Two of these carry a 4 kg cabinet door, 420 mm apart, hidden behind its folded edge; 300 are needed a year. Take the 3.95 mm hinge pin's axis as datum, x to the right and y toward the cabinet. The cabinet's 2 mm front sheet has its face at y = 11.5, with two 4.5 mm holes for M4 x 8 screws from inside, at x = -21 and 5 mm above and below the block's middle. With the door shut, its sheet's inner face is at y = -4.5. Its folded edge has its inner face at x = 4.5 and ends at y = 7.5. The door turns 110 degrees, swinging that edge in toward the block. Lugs on the door, 21.5 mm apart inside, hold the pin. Leaning with 100 N on the open, stayed door loads one block with 275 N toward -x and 340 N toward +y.

The door's edge swings into the space between pin and cabinet, so the block has to go round it like a gooseneck. I mill it from brass C360, which cuts fast and lets a stainless pin turn without a bush.

The eye has a 4 mm radius, which leaves 0.5 mm to the door's sheet, and a 4 mm bore. From there an arm runs to a neck 10 mm wide, centred on the screws. Its slanted side would meet the door's edge only at 120 degrees, 10 more than needed. The inside corner has a 4.2 mm radius, so an 8 mm cutter can pass.

At that corner the arm is thinnest, 3.1 mm by 20 mm high. The leaning load gives (340 x 11.8 + 275 x 2.4) / 32 = 146 MPa, about half the typical yield of half-hard brass. The 20 mm height leaves 1.5 mm of play between the lugs. The M4 threads are 8 mm deep, and the screws use 6.

CAD program (FreeCAD, mm):

```python
"""Hinge block. A gooseneck round the door's folded edge, which is still clear of it when the stay stops the door."""

import FreeCAD as App
import Part
from FreeCAD import Vector
from math import acos, atan2, cos, degrees, radians, sin, tan

T = 2
WIDTH = 381
DOOR_D = 14
OPEN = 110
STAND_OFF = 18  # from the shut door's outer face to the face of the cabinet's front sheet
PIVOT_IN = 6.5
HINGE_FREE = OPEN + 10
BLOCK_H, EYE_R, NECK_X, NECK_W, THROAT_R, BLOCK_SCREWS = 20, 4, -21, 10, 4.2, 10
BLOCK_TAP, BLOCK_DRILL = 8, 11
HINGE_BORE = 4
PIVOT = (WIDTH - PIVOT_IN, PIVOT_IN - STAND_OFF)
REAR = Vector(0, 1, 0)


def polar(radius, angle):
    """The vector of this length at this angle in the XY plane."""
    return Vector(radius * cos(radians(angle)), radius * sin(radians(angle)), 0)


tip = Vector(PIVOT_IN - T, DOOR_D - PIVOT_IN, 0)
slant = HINGE_FREE + degrees(atan2(tip.y, tip.x) - acos(EYE_R / tip.Length))
inner, outer, foot = NECK_X + NECK_W / 2, NECK_X - NECK_W / 2, -PIVOT[1]

eye_start, eye_end = Vector(0, -EYE_R, 0), polar(EYE_R, slant)
stop = Vector(inner, eye_end.y - (eye_end.x - inner) * tan(radians(slant - 90)), 0)

# The throat's fillet, between the slanted stop and the neck
setback = THROAT_R * tan(radians(slant / 2))
throat_start = stop + polar(setback, slant - 90)
throat_end = stop + Vector(0, setback, 0)
throat_mid = throat_end + Vector(THROAT_R, 0, 0) - polar(THROAT_R, slant / 2)

# The fillet of the outer corner
heel_r = 3
heel_start = Vector(outer, -EYE_R + heel_r, 0)
heel_end = Vector(outer + heel_r, -EYE_R, 0)
heel_mid = Vector(outer + heel_r, -EYE_R + heel_r, 0) + polar(heel_r, 225)

inner_foot, outer_foot = Vector(inner, foot, 0), Vector(outer, foot, 0)
profile = Part.Wire([
    Part.Arc(eye_start, polar(EYE_R, (slant - 90) / 2), eye_end).toShape(),
    Part.makeLine(eye_end, throat_start),
    Part.Arc(throat_start, throat_mid, throat_end).toShape(),
    Part.makeLine(throat_end, inner_foot),
    Part.makeLine(inner_foot, outer_foot),
    Part.makeLine(outer_foot, heel_start),
    Part.Arc(heel_start, heel_mid, heel_end).toShape(),
    Part.makeLine(heel_end, eye_start),
])
profile.translate(Vector(0, 0, -BLOCK_H / 2))
part = Part.Face(profile).extrude(Vector(0, 0, BLOCK_H))

part = part.cut(Part.makeCylinder(HINGE_BORE / 2, BLOCK_H + 2, Vector(0, 0, -BLOCK_H / 2 - 1)))
for s in (-1, 1):
    seat = Vector(NECK_X, foot, s * BLOCK_SCREWS / 2)
    part = part.cut(Part.makeCylinder(4 / 2, BLOCK_TAP, seat, REAR * -1))
    part = part.cut(Part.makeCylinder(3.3 / 2, BLOCK_DRILL, seat, REAR * -1))

result = part
Part.show(result)
```
